Carries a 31 g toy helicopter round a tower, driven by a weak solar motor.

Datum: tower axis; height 0 at the tower's top.
- Tower: bore 10.35 mm from -3 to 0, at least 10.7 below; 13.6 outside.
- Drive spindle in the bore: 7.3 mm, ending at -22.5 in two sprung fingers, 6.2 mm across, with tips at -5.5. Each has a barb 0.47 proud at -8. The arm clicks on, rests on the tips, turns with 17 N mm and slips before 70.
- Helicopter mast: upright at 80 mm, lower end at -5. Its foot is open below, 5 mm clear and 9.8 deep, and must turn freely.
- Inner skid: 3.6 mm round, crosswise at 62 mm, underside at -5. Hold it so that the helicopter can't swing, yet lifts off by hand.
- The helicopter's belly is at 1.6.
- A child may press down on the mast's place with 10 N.
- 50,000 a year.

A weak motor wants a light arm, and 10 N at 80 mm wants a deep one. A channel open below gives both and leaves the mould easily. In ABS with 1.5 mm walls, 12 mm wide at the hub and 10 at the tip, it is worst about 34 mm out: 10 × 46 × 3.7 / 78 = 22 MPa, roughly half of yield.

The arm drops toward its end, so the skid and mast sit 5 mm below the tower's top, under the belly.

An 18 mm hub fits over the tower, and a stem reaches 30 mm down from it. The stem's 7.5 mm bore slides over the spindle, and two windows take the barbs. Their sloped flanks let the arm slip when it's held.

The mast turns on a 4.85 mm peg with a tip only 2 mm across, which keeps its drag small. The skid lies in a 3.7 mm saddle, where four crush ribs grip it lightly.

CAD program (FreeCAD, mm):

```python
"""Arm. Its origin is on the tower's axis at the underside of the hub, 2 mm below the tower's top; x runs out along the arm."""

import math
import FreeCAD as App
import Part
from FreeCAD import Vector

DRAFT = 1
PLAY, CRUSH, RIB_W = 0.1, 0.2, 0.5  # a push fit has play at its walls, and holds by sharp ribs that the peg crushes
LEAD = 0.4  # lead-in chamfer
BASE_H = 9
WALL_H = 58
PAD_Z = BASE_H + WALL_H
PAD_H = 9
ROOF_Z = PAD_Z + PAD_H
PINION_Z, PINION_H = ROOF_Z + 1, 8
SPINDLE_D = 7.3
SPINDLE_PLAY = 0.2
GUIDE_L = 9.5
FINGER_D = 6.2
FINGER_L = 17
FINGER_PLAY = 0.1
LAND_L = 7
BARB_Z, BARB_H, BARB_W, BARB_L = 14.2, 0.47, 1.2, 0.7  # its crest: from the finger's root, over its face, across and along it
BARB_FLANK, BARB_HOLD, BARB_ENTRY = 45, 30, 20  # slopes: sideways, below and above
TAPER = 2 * math.tan(math.radians(0.55))  # what spindle and stem lose in diameter for each mm
ARM_Z = 141
ARM_L = 80
ARM_WALL = 1.5
HUB_D, HUB_H, STEM_D, STEM_L = 18, 9, 10.1, 30
ARM_W, ARM_TIP_W, ARM_END = 12, 10, 85
ARM_BELLY = [(0, 0), (22, 0), (36, -1.8), (50, -4.6), (61, -7)]
ARM_BACK = [(0, 8.2), (22, 6.6), (38, 3.4), (50, 1.2), (60, 0)]
ARM_TIP_TOP, ARM_PEG_D = -3.5, 4.85
HELI_Z = 138
FOOT_ROOM = 0.8  # the mast's foot also fits over a motor pinion when the toy is built another way; this is the room left above it
FOOT_DEPTH = PINION_Z + PINION_H - ROOF_Z + FOOT_ROOM
RUNNER_D = 3.6
RUNNER_Y = 18
X, Z = Vector(1, 0, 0), Vector(0, 0, 1)


def outline(points):
    """A closed wire through corner points."""
    return Part.makePolygon(points + points[:1])


def round_post(d0, d1, z0, z1):
    """A round boss or hole, d0 across at z0 and d1 at z1."""
    return Part.makeCone(d0 / 2, d1 / 2, abs(z1 - z0), Vector(0, 0, z0), Vector(0, 0, math.copysign(1, z1 - z0)))


def block(length, width, z0, z1, draft=0):
    """A square boss or hole of that size at z0, which narrows toward z1 by its draft."""
    height, up = abs(z1 - z0), math.copysign(1, z1 - z0)
    less = height * math.tan(math.radians(draft))
    x, y = length / 2, width / 2
    wedge = Part.makeWedge(-x, 0, -y, less - y, less - x, x, height, y, y - less, x - less)
    return wedge.rotated(Vector(), X, 90 * up).translated(Vector(0, 0, z0))


def crush_rib(length):
    """A rib along z whose crest lies on the axis and faces -x; it runs out toward z = 0."""
    rib = block(RIB_W, RIB_W, 0.9, length).fuse(block(RIB_W, RIB_W, 0.9, 0.3, 16)).removeSplitter()
    return rib.rotated(Vector(), Z, 45).translated(Vector(RIB_W / math.sqrt(2), 0, 0))


def finger_r(z):
    """The radius of the clutch's fingers, that far above their root."""
    return (FINGER_D - TAPER * z) / 2


def barb_outline(depth):
    """A barb seen from outside, that far under its crest: half its width, and its lower and upper edge above the finger's root."""
    side, below, above = (depth / math.tan(math.radians(slope)) for slope in (BARB_FLANK, BARB_HOLD, BARB_ENTRY))
    return BARB_W / 2 + side, BARB_Z - below, BARB_Z + BARB_L + above


def side_loft(sections):
    """A solid along +y through rectangles (y, half width, lower z, upper z)."""
    wires = [outline([Vector(-w, y, z0), Vector(w, y, z0), Vector(w, y, z1), Vector(-w, y, z1)]) for y, w, z0, z1 in sections]
    return Part.makeLoft(wires, True, True)


def stem_window(reach=STEM_D):
    """The window for the barb on +y, above the finger's root; it opens outward as far as reach."""
    r, (half, low, high) = finger_r(BARB_Z), barb_outline(BARB_H)
    half, low, flare = half + 0.18, low + 0.1, 0.02 * (reach - r)
    return side_loft([(r - 0.6, half, low, high), (reach, half + flare, low - flare, high + flare)])


def arm_side(rise, drop):
    """The arm seen from the side, its back lowered by drop and its belly raised by rise."""
    belly = [Vector(x, 0, z + rise) for x, z in ARM_BELLY]
    back = [Vector(x - drop * (x == ARM_BACK[-1][0]), 0, z - drop) for x, z in ARM_BACK]
    tip = ARM_TIP_TOP - drop
    belly_curve, back_curve = Part.BSplineCurve(), Part.BSplineCurve()
    belly_curve.interpolate(belly)
    back_curve.interpolate(back)
    end = Part.makePolygon([belly[-1], Vector(ARM_END + 1, 0, belly[-1].z), Vector(ARM_END + 1, 0, tip),
                            Vector(back[-1].x + 0.1, 0, tip), back[-1]])
    edges = [belly_curve.toShape()] + end.Edges + [back_curve.toShape(), Part.LineSegment(back[0], belly[0]).toShape()]
    return Part.Face(Part.Wire(edges))


def arm_plan(inset, less, z):
    """The arm seen from above at height z, where its draft has taken less off each side."""
    slope = math.atan((ARM_W - ARM_TIP_W) / 2 / (ARM_END - inset))
    r = 3 - inset
    # Centre of the tip's rounded corner
    cx = ARM_END - inset - r
    cy = ARM_W / 2 - inset - cx * math.tan(slope) - r / math.cos(slope)
    r -= less
    root_y = cy + cx * math.tan(slope) + r / math.cos(slope)
    middle = (math.pi / 2 - slope) / 2
    corner = [(cx + r * math.cos(a), cy + r * math.sin(a)) for a in (0, middle, 2 * middle)]
    e0, e1, e2 = [Vector(x, y, z) for x, y in corner]
    f0, f1, f2 = [Vector(x, -y, z) for x, y in corner]
    p, q = Vector(0, -root_y, z), Vector(0, root_y, z)
    curves = [Part.LineSegment(p, f2), Part.Arc(f2, f1, f0), Part.LineSegment(f0, e0),
              Part.Arc(e0, e1, e2), Part.LineSegment(e2, q), Part.LineSegment(q, p)]
    return Part.Wire([c.toShape() for c in curves])


def arm_beam(inset):
    less = 18 * math.tan(math.radians(DRAFT))
    beam = Part.makeLoft([arm_plan(inset, 0, -8), arm_plan(inset, less, 10)], True, True)
    side = arm_side(-3 * bool(inset), inset).translated(Vector(0, -8, 0))
    beam = beam.common(side.extrude(Vector(0, 16, 0)))
    if not inset:
        crest = [e for e in beam.Edges if e.Length > 20 and e.CenterOfMass.z > 2]
        beam = beam.makeFillet(1, crest)
    return beam


seat = HELI_Z - ARM_Z
runner_x = ARM_L - RUNNER_Y

arm = round_post(HUB_D, HUB_D - 0.3, 0, HUB_H)
arm = arm.makeFillet(0.8, [e for e in arm.Edges if e.CenterOfMass.z > HUB_H - 0.1])
arm = arm.fuse(arm_beam(0)).removeSplitter()
hub_room = Part.makeCylinder(HUB_D / 2 - 0.1, 30, Vector(0, 0, -15)).fuse(
    Part.makeCone(HUB_D / 2 - 0.2, HUB_D / 2 + 0.3, 9))
arm = arm.cut(arm_beam(ARM_WALL).cut(hub_room))
arm = arm.cut(round_post(HUB_D - 2 * ARM_WALL, HUB_D - 2 * ARM_WALL - 0.3, -1, HUB_H - 2))
arm = arm.cut(round_post(HUB_D - 4, HUB_D - 4.4, HUB_H, HUB_H - 0.5))
arm = arm.fuse(round_post(3.8, 3.4, HUB_H - 0.5, HUB_H)).removeSplitter()  # the pad for its sprue

# Stem: it slides over the output gear's spindle, and stands on the tips of the clutch's fingers
arm = arm.fuse(round_post(STEM_D + 0.1, STEM_D - 0.62, HUB_H - 2, -STEM_L)).removeSplitter()
bore, root = SPINDLE_D + SPINDLE_PLAY, GUIDE_L - STEM_L
start, end = root + FINGER_L - LAND_L, root + FINGER_L
throat, lands = bore - TAPER * (start - 1.5 + STEM_L), [2 * finger_r(z - root) + FINGER_PLAY for z in (start, end)]
arm = arm.cut(round_post(bore, throat, -STEM_L, start - 1.5))
arm = arm.cut(round_post(bore + 0.5, bore - 0.1, -STEM_L, 0.3 - STEM_L))
arm = arm.cut(round_post(throat, lands[0], start - 1.5, start))
arm = arm.cut(round_post(*lands, start, end))
window = stem_window().translated(Vector(0, 0, root))
for turn in (0, 180):
    arm = arm.cut(window.rotated(Vector(), Z, turn))
arm = arm.cut(round_post(4.4, 4.1, end, HUB_H - 2))

# Saddle whose four crush ribs grip the inner skid, and the peg that the mast turns on
x0, x1, top = runner_x - (RUNNER_D + PLAY) / 2, runner_x + (RUNNER_D + PLAY) / 2, ARM_BACK[-1][1]
saddle = block(RUNNER_D + 2.8, 8, ARM_TIP_TOP - 0.5, top, 2)
arm = arm.fuse(saddle.translated(Vector(runner_x, 0, 0))).removeSplitter()
jaws = [(x0, seat), (x1, seat), (x1, top - LEAD), (x1 + 2 * LEAD, top + LEAD), (x0 - 2 * LEAD, top + LEAD), (x0, top - LEAD)]
arm = arm.cut(Part.Face(outline([Vector(x, -6, z) for x, z in jaws])).extrude(Vector(0, 12, 0)))
rib = crush_rib(top - seat).translated(Vector((RUNNER_D - CRUSH) / 2, 0, 0)).rotated(Vector(), X, 180)
ribs = [rib.rotated(Vector(), Z, turn).translated(Vector(runner_x, y, top - 0.1)) for y in (-2.5, 2.5) for turn in (0, 180)]
arm = arm.multiFuse(ribs).removeSplitter()
peg_at = Vector(ARM_L, 0, 0)
peg = round_post(ARM_PEG_D + 0.05, ARM_PEG_D - 0.12, ARM_TIP_TOP, seat + FOOT_DEPTH - 1)
peg = peg.fuse(round_post(ARM_PEG_D - 0.12, 2, seat + FOOT_DEPTH - 1, seat + FOOT_DEPTH))
arm = arm.fuse(peg.translated(peg_at)).removeSplitter()
arm = arm.cut(round_post(2.2, 2, ARM_TIP_TOP - ARM_WALL, seat + FOOT_DEPTH - 2).translated(peg_at))

result = arm
Part.show(result)
```
